This lid closes the connector box of a welding robot and carries the plugs and hose fittings at the robot's base. The box is 320 mm wide; its front slopes back at 15° over 295 mm, its top is open and about 134 mm deep, and its sides have M5 threads 40 and 250 mm up the slope, 20 mm behind it. From the middle of the lower edge (right, up), the lid takes two rectangular connectors at (−70, 110) and (−70, 225), each with an 86 × 34 mm opening and M4 screws at ±51.5 and ±16 mm; two M25 connectors at (45, 225) and (105, 225); and four M16 fittings at −20, 25, 70 and 115, all 60 mm up. Cables up to 26 mm thick hang from it, in spatter and dust, and 400 lids are made yearly.

Cables tug at the lid whenever someone plugs them in, so it needs stiffness across a wide, pierced face. It is laser-cut from 3 mm mild steel and folded on three sides.

The two side flanges reach 30 mm behind the face and lap over the box's sides. They stiffen the long edges, shed spatter and take the four M5 screws from the side, where the plugs don't block a key. They stand 321 mm apart inside: exactly 320 mm, the width of the box, would leave no room for the powder or the scatter of the folds. The top edge folds by 75°, so that a 130 mm tongue lies level over the open top. One piece thus covers both openings. The box is 314 mm wide between its 3 mm sides, so a tongue of 305 mm, which fits between the flanges, would leave a slot of 4.6 mm open to spatter along each side. This one is 326 mm wide and reaches 3 mm past both sides, 2.5 mm above their edges. It is folded before the side flanges, which would stand in the punch's way.

Round holes are 0.5 mm over their threads: 25.5 and 16.5 mm. The rectangular connectors get 86 × 34 mm windows. Their M4 screws go into self-clinching nuts, so these screws need no loose nuts behind the lid.

The edges are brushed, because hands meet them often, and the lid is powder-coated. Powder insulates, though, and the lid carries the 400 V motor plug: without an earth point of its own, a loose core could make it live. So an M6 stud, 16 mm long, is welded to its inner face at (60, 150) for an earth strap to the box; the stud and the face round it are kept free of powder. The strap, of 16 mm² copper, is asked of the box's designer, and ends under the M8 earth screw in the box's back wall.

CAD program (CadQuery, mm):

```python
"""Box lid."""

import math
import cadquery as cq

CLEAR = {3: 3.4, 4: 4.5, 5: 5.5, 6: 6.6, 8: 9, 10: 11, 12: 13.5, 16: 17.5, 24: 26}
CLINCH = {4: (7.9, 5.4, 2), 5: (8.7, 6.4, 2), 6: (11, 8.7, 4)}  # self-clinching nuts: body, shank, height
BEND_R = 1.5  # thicknesses
BRUSHED = 0.3
BOX_T, BOX_W, BOX_Y, BOX_DEEP = 3.04, 320, (-80, 205), (210, 135)
UNION_THREAD = (16, 1.5)
LID_LEAN = 15
LID_L = (BOX_Y[1] - BOX_Y[0]) / math.cos(math.radians(LID_LEAN))
LID_HOLES = [(40, -20), (250, -20)]  # up the lid, and behind it
LID_PLAY = 1  # between side flanges and box, for the powder and the scatter of the folds
TONGUE_W = BOX_W + 6  # reaches over both sides of the box; folded before the side flanges
STUD_SPOT, STUD_D, STUD_L = (60, 150), 6, 16  # M6 weld stud for the earth strap, kept free of powder
INLETS = [(-70, 110), (-70, 225)]  # motor cable, weld current
INLET_CUT = (86, 34)
INLET_SPOTS = [(x, y) for x in (-51.5, 51.5) for y in (-16, 16)]
DATA_INLETS, DATA_THREAD = [(105, 225), (45, 225)], (25, 1.5)  # resolver data, fieldbus
LID_UNIONS = [(25, 60), (70, 60), (115, 60)]  # water in and out, air
DRAIN_VALVE = (-20, 60)

r = BEND_R * BOX_T
half, top = (BOX_W + LID_PLAY) / 2 - r, LID_L - 4
length = top - 6


def flat_part(width, height, corner_r=0):
    flat = cq.Workplane("XY").box(width, height, BOX_T, centered=(True, False, False))
    if corner_r:
        flat = flat.edges("|Z and >Y").fillet(corner_r)
    return flat.faces("|Z").edges().chamfer(BRUSHED)


def flange(width, height, corner_r, angle):
    """A flange with its bend, folded down from the middle of an edge along x."""
    profile = (
        cq.Sketch()
        .push([(0, BOX_T / 2)])
        .rect(width, BOX_T)
        .reset()
        .vertices()
        .chamfer(BRUSHED)
    )
    section = cq.Workplane("XZ").placeSketch(profile)
    bend = section.revolve(angle, (0, -r), (-1, -r))
    # the skins run on unbroken into the bend
    leaf = (
        flat_part(width, height, corner_r)
        .union(section.extrude(-BRUSHED))
        .rotate((0, 0, -r), (1, 0, -r), -angle)
    )
    return section.extrude(BRUSHED).union(bend).union(leaf)


inlet_cuts = (
    cq.Workplane("XY")
    .pushPoints(INLETS)
    .rect(*INLET_CUT)
    .extrude(BOX_T)
    .edges("|Z")
    .fillet(3)
)

sheet = (
    flat_part(2 * half, top)
    .faces(">Z")
    .workplane(origin=(0, 0, 0))
    .pushPoints(DATA_INLETS)
    .hole(DATA_THREAD[0] + 0.5)
    .pushPoints([*LID_UNIONS, DRAIN_VALVE])
    .hole(UNION_THREAD[0] + 0.5)
    .pushPoints([(x + i, y + k) for x, y in INLETS for i, k in INLET_SPOTS])
    .hole(CLINCH[4][1])
    .cut(inlet_cuts)
)

side = (
    flange(length, 30 - r, 6, 90)
    .rotate((0, 0, 0), (0, 0, 1), 90)
    .translate((-half, length / 2, 0))
)
tongue = flange(TONGUE_W, BOX_DEEP[1] - 5, 4, 90 - LID_LEAN).translate((0, top, 0))

side_holes = (
    cq.Workplane("YZ")
    .pushPoints(LID_HOLES)
    .circle(CLEAR[5] / 2)
    .extrude(BOX_W, both=True)
)

# on the inner face
stud = cq.Workplane("XY").center(*STUD_SPOT).circle(STUD_D / 2).extrude(-STUD_L)

result = (
    sheet
    .union(side)
    .union(side.mirror("YZ"))
    .union(tongue)
    .cut(side_holes)
    .union(stud)
)
```
